Four arrow directions on a plotter's controller are to be worked by one rocking key round a separate middle key.

Datum: the key field's centre, and the inner side of the case face, which is 1.8 mm thick.

- Opening in the face: corners at (21, 3), (16, 8), (11, 8.5), (9, 12) and (4, 17) mm, mirrored both ways, plus 0.25 mm all round.
- Switches at 15 mm left and right and 12 mm up and down. Their tips are 3.6 mm behind the datum; they need 1.6 N and 0.25 mm.
- A press on one arrow must not touch another switch.
- The middle key is 11 mm square with 1 mm corner radii, and must slide freely. Its collar, 13 mm square, has its front 1.7 mm behind the datum.
- The key goes in from behind and may not fall out. Behind the face, 2 mm round the opening are free.
- One a year, for bare fingers.

The key must tilt, not sink, so it has a 1 mm flange behind the face, about 1 mm wider than the opening. When one arrow is pressed outside its foot, the far edge of the flange rests against the face and acts as the hinge.

The middle of an arrow, though, is about 13 mm out sideways and 11 mm up or down: that is 2 and 1 mm inside the feet, so with the flange alone nothing would hold the far edge up there, and the key would tip onto other switches. So a light compression spring, bought with the key, stands round each foot and its switch's 3.4 mm stem, between the switch's body and the back of the key: 4 mm in bore, 11.1 mm long when fitted, and 0.3 N at that length. The three springs away from the finger hold the far edge up with 0.3 × (15 + 15 + 30) = 18 N mm, enough for a press of 9 N at 13 mm; up and down it is 0.3 × (12 + 12 + 24) = 14 N mm, enough for 14 N at 11 mm. A click at 13 mm takes far less, (1.6 × 37 + 0.3 × (7 + 22 + 22 + 37)) / 35 = 2.4 N.

Four round feet, 3.6 mm across and 2.1 mm long, stand 0.5 mm off their switches. The case is closed with its face down and the springs standing on the feet. These centre them to 0.2 mm, so that the stems, which have 0.3 mm of room, find their way in; on feet of 2.8 mm the springs could stray by 0.6 mm. To click the right-hand one, its foot moves 0.75 mm. The upper and lower feet, nearer the hinge, then move 0.75 × 22 / 37 = 0.45 mm, which leaves them 0.05 mm. That is little for a sintered part, so feet that come out long are filed back. The same holds for up and down.

The body fills the opening with 0.25 mm of play and stands 1.2 mm proud of the face. An 11.4 mm square bore guides the middle key with 0.2 mm on each side. Two diagonal grooves, 0.4 mm deep, part the four arrows for the finger.

It is a single piece, so it is sintered in PA12, face up.

The part in CadQuery (millimetres):

```python
"""Arrow key."""

import cadquery as cq

U = 8  # the building kit's pitch; here it only sets the length of the grooves' cutter
BRICK_D = 40
BRICK_WALL = 1.8
BRICK_SEAM = 22.6
PAD_OUTLINE = [(21, 3), (16, 8), (11, 8.5), (9, 12), (4, 17)]
ENTER_KEY = 11
KEY_FLANGE = 1
KEY_PROUD = 1.2
ENTER_PLAY = 0.2
KEY_TRAVEL = 0.5
ARROWS = [(15, 0), (-15, 0), (0, 12), (0, -12)]
KEY_SWITCH_H = 12
FOOT_D = 3.6  # centres a spring of 4 mm bore, which stands round foot and switch stem

FACE_INSIDE = BRICK_D - BRICK_WALL
SWITCH_TOP = BRICK_SEAM + KEY_SWITCH_H
KEY_AT = FACE_INSIDE - KEY_FLANGE


def pad_outline(z=0.0):
    right = [(x, -y) for x, y in PAD_OUTLINE[::-1]] + PAD_OUTLINE
    points = right + [(-x, -y) for x, y in right]
    return cq.Workplane("XY", origin=(0, 0, z)).polyline(points).close()


KEY_H = BRICK_D + KEY_PROUD - KEY_AT - KEY_FLANGE
KEY_NUB = KEY_AT - SWITCH_TOP - KEY_TRAVEL


def enter_guide():
    """The rocker's square bore, in which the enter key runs."""
    side = ENTER_KEY + 2 * ENTER_PLAY
    return (
        cq.Workplane("XY")
        .box(side, side, KEY_FLANGE + KEY_H, centered=(True, True, False))
        .edges("|Z")
        .fillet(1)
    )


def make_arrow_key():
    """One rocker for the four arrows; its flange stands on z = 0, and the inner side of the case face is at z = 1."""
    flange = pad_outline().offset2D(1.2, "intersection").extrude(KEY_FLANGE)
    pad = pad_outline(KEY_FLANGE).extrude(KEY_H)
    key = flange.union(pad).cut(enter_guide())

    groove = cq.Workplane("XY", origin=(0, 0, KEY_FLANGE + KEY_H)).box(4 * U, 1, 0.8)
    for angle in (45, 135):
        key = key.cut(groove.rotate((0, 0, 0), (0, 0, 1), angle))

    feet = (
        cq.Workplane("XY", origin=(0, 0, -KEY_NUB))
        .pushPoints(ARROWS)
        .circle(FOOT_D / 2)
        .extrude(KEY_NUB)
    )
    return key.union(feet)


result = make_arrow_key()
```
